When a fork's tip catches the ground or is levered up, this hook keeps the heel from leaving its carriage. Heights are from the ground, depths from the back of the fork's shank.

The carriage's lower rail has its underside at 76 mm. Its lip starts 0.5 mm back, is 16 mm wide and widens upward behind at 20 degrees. The fork hangs from an upper rail 406 to 407 mm above that underside and must slide freely sideways. To fit the fork, it is lifted 13 mm and the hook passes back through a 300 mm wide opening in the lower rail, whose top is at 100 mm, with the fork's centre 80 mm or more from the opening's middle. The shank is 100 mm wide, of 42CrMo4, flat above 55 mm, and is hardened with the hook already welded on. Take 10 kN up at the tip, which pulls about 24 kN at the hook. Quantity 4,000 a year.

This is a small, thick piece with a sloping throat, wanted in thousands, so I drop forge it in S355 and mill only the throat. S355 welds to the alloy shank and goes through hardening with it.

The hook is 76 mm wide. With the fork at 80 mm it ends at 118 mm, well inside the opening's 150 mm. With the fork lifted 13 mm the jaw reaches 99.4 mm, just under the opening's top. The seat is set 1.5 mm below the rail, which becomes up to 3 mm with tolerances, so the fork slides without binding. The throat is 18 mm wide at the seat, 2 mm more than the lip.

Behind it the jaw is 24 mm thick and rises about 12 mm. Even with the 24 kN at its very tip, bending is about 45 MPa.

Weld bevels of 12 mm are forged on both sides and across the lower end. The weld face stops 20 mm below the seat, where the shank's flat ends. I estimate 150 MPa in the weld, still to be tested.

The part in FreeCAD (millimetres):

```python
"""Bottom hook, drawn upside down: z = 0 is its seat, 74.5 above the ground in use, and z points down; y = 0 is the shank's back."""

import FreeCAD as App
import Part
from FreeCAD import Vector
from math import radians, tan

LIP_LAND, LIP_ANGLE = 16, 20  # ISO 2328 lip: its width at the edge, and the flank that widens from there
SHANK_PLAY, HOOK_PLAY = 0.5, 1.5  # the hooks are welded on a gauge, 408.5 +0.5/-0 between seats, so the play is 1.5 to 3
TOP_HOOK_W, BOTTOM_HOOK_W, HOOK_DEPTH, HOOK_SLOPE, HOOK_R, HOOK_DRAFT = 90, 76, 42, 30, 5, 6
BOTTOM_HOOK_H = 32
BOTTOM_HOOK_TAIL = 18
JAW_H, THROAT_R = 13, 2
WELD_BEVEL, BEVEL_ANGLE = 12, 45  # forged beside the weld face, and filled with weld
THROAT_W = SHANK_PLAY + LIP_LAND + HOOK_PLAY


def prism(points, direction):
    return Part.Face(Part.makePolygon(points + points[:1])).extrude(direction)


def side_prism(outline, half_width):
    """A (y, z) outline, extruded to both sides of x = 0."""
    return prism([Vector(-half_width, y, z) for y, z in outline], Vector(2 * half_width, 0, 0))


def hook_half(outline, width, depth, side_angle):
    """What one die forms of a hook, from the parting at y = 0."""
    end = width / 2 - depth * tan(radians(side_angle))
    plan = prism(
        [Vector(x, y, -width) for x, y in [(-width / 2, 0), (width / 2, 0), (end, depth), (-end, depth)]],
        Vector(0, 0, 2 * width),
    )
    return side_prism(outline, width).common(plan)


def hook_forging(width, height, tail, end_angle):
    """A hook before milling: its weld face at y = 0, its body above z = 0 and its jaw below. The dies part behind the bevels."""
    draft, slope, depth = tan(radians(HOOK_DRAFT)), tan(radians(HOOK_SLOPE)), HOOK_DEPTH - WELD_BEVEL
    knee = (tail + depth * slope - height) / (slope - draft)
    back = hook_half([(0, -JAW_H), (depth, depth * draft - JAW_H), (depth, tail), (knee, height - knee * draft), (0, height)],
                     width, depth, HOOK_DRAFT)
    front = hook_half([(0, -JAW_H), (WELD_BEVEL, WELD_BEVEL * draft - JAW_H),
                       (WELD_BEVEL, height - WELD_BEVEL * tan(radians(end_angle))), (0, height)], width, WELD_BEVEL, BEVEL_ANGLE)
    back = back.makeFillet(HOOK_R, [e for e in back.Edges if e.CenterOfMass.y > 1])
    front = front.makeFillet(HOOK_R, [e for e in front.Edges if 1 < e.CenterOfMass.y < WELD_BEVEL - 1])
    front = front.rotated(Vector(0, 0, 0), Vector(0, 0, 1), 180)
    return back.fuse(front).translated(Vector(0, WELD_BEVEL, 0))


def bottom_hook_forging():
    return hook_forging(BOTTOM_HOOK_W, BOTTOM_HOOK_H, BOTTOM_HOOK_TAIL, BEVEL_ANGLE)


def throat():
    """The room that a hook leaves for a rail's lip, under its seat."""
    deep = 2 * JAW_H
    room = side_prism(
        [(0, 0), (0, -deep), (THROAT_W + deep * tan(radians(LIP_ANGLE)), -deep), (THROAT_W, 0)],
        TOP_HOOK_W / 2,
    )
    corner = [e for e in room.Edges if e.CenterOfMass.z > -1 and e.CenterOfMass.y > THROAT_W - 1]
    return room.makeFillet(THROAT_R, corner)


result = bottom_hook_forging().cut(throat())
Part.show(result)
```
